A slung load must swing freely under a drone. This link joins a fixed plate to a release hook and lets the hook swing two ways.

- Datum: the upper pin's axis, level, along y.
- The plate is 8 mm thick with a 6.3 mm hole. Its lower edge is 9 mm under the pin.
- The hook's eye is 8 mm thick with a rounded top of 6.5 mm radius, on a pin along x, 29 mm below the datum. The hook's shoulder begins 10.35 mm under that pin.
- Both pins are 6 mm shoulder screws with 20 mm of grip.
- Swing: 35° each way about each pin, ending on solid stops.
- Load: 2,160 N, at any angle within that swing.
- Rain and grit, no upkeep; 60 a year.

Two forks at right angles in one piece of 20 × 20 mm bar do it. The pins' grip sets the width. I choose 17-4 PH stainless, bought as bar already aged to H1025, because it is strong and needs no coating that a pin would wear off.

The slots are 8.5 and 8.4 mm wide, which leaves cheeks of about 5.8 mm. A straight pull is easy: 2,160 N puts 38 MPa on a pin. The hard case is the hook swung across the upper fork, which bends its cheeks. At 35° the hook pulls 1,240 N sideways and 1,770 N down. The fork tilts in its play until one cheek bears on the plate's lower edge and the other, by its top edge 7 mm above the pin, on the plate's far face; the pin then rests on the rim of the plate's hole, 4 mm off centre. That top edge takes (1,240 × 20 − 1,770 × 4) / 16 = 1,110 N, 25 mm above the slot's floor, which makes about 250 MPa in a cheek of 20 × 5.75 mm. The nut stops on the pin's shoulder, so I don't count on it to hold the cheeks together.

Annealed 303 mills more easily but is sure of only about 200 MPa, so in that steel a cheek could bend for good. 17-4 PH aged to H1025 yields at about 1,000 MPa, four times the stress in the cheek. It wears cutters faster, which matters little at 60 a year, and no heat treatment follows that could move the reamed holes. The stress is still to be confirmed by a proof load.

The stops come from the shape. The upper slot's floor lies 18 mm under the pin, so it meets the plate's edge at 35°. At the lower end a square corner would hit the hook's shoulder at 23°; a 2 mm bevel on two edges moves that to 35°. Both pin holes are reamed.

CAD program (OpenSCAD, mm):

```openscad
// Swivel. Two forks at right angles, in 17-4 PH stainless aged to H1025.

$fn = 96;
eps = 0.01;

BRIDGE_T = 8;
SWIVEL = [20, 20];
SWIVEL_DROP = 29;
SWIVEL_SLOTS = [18, 7.5];
SWIVEL_PIN = 6;
SWIVEL_BEVEL = 2;  // room for the hook's shoulder at the end of its swing

SWIVEL_UPPER = BRIDGE_T + 0.5;
SWIVEL_LOWER = 8.4;
SWIVEL_EDGE = 7;

x = SWIVEL[0] / 2;
y = SWIVEL[1] / 2;
top = SWIVEL_EDGE;
bottom = -SWIVEL_DROP - SWIVEL_EDGE;

module block(x, y, z) {
    translate([x[0], y[0], z[0]])
        cube([x[1] - x[0], y[1] - y[0], z[1] - z[0]]);
}

function both(half) = [-half, half];

// The outside, with the bottom edges along x bevelled.
module body() {
    rotate([90, 0, 90])
        linear_extrude(2 * x, center = true)
            polygon([
                [-y + SWIVEL_BEVEL, bottom],
                [y - SWIVEL_BEVEL, bottom],
                [y, bottom + SWIVEL_BEVEL],
                [y, top],
                [-y, top],
                [-y, bottom + SWIVEL_BEVEL]
            ]);
}

difference() {
    body();

    // Fork slots
    block(both(x + eps), both(SWIVEL_UPPER / 2), [-SWIVEL_SLOTS[0], top + eps]);
    block(both(SWIVEL_LOWER / 2), both(y + eps), [bottom - eps, SWIVEL_SLOTS[1] - SWIVEL_DROP]);

    // Pin holes
    rotate([90, 0, 0])
        cylinder(h = 2 * (y + eps), d = SWIVEL_PIN, center = true);
    translate([0, 0, -SWIVEL_DROP])
        rotate([0, 90, 0])
            cylinder(h = 2 * (x + eps), d = SWIVEL_PIN, center = true);
}
```
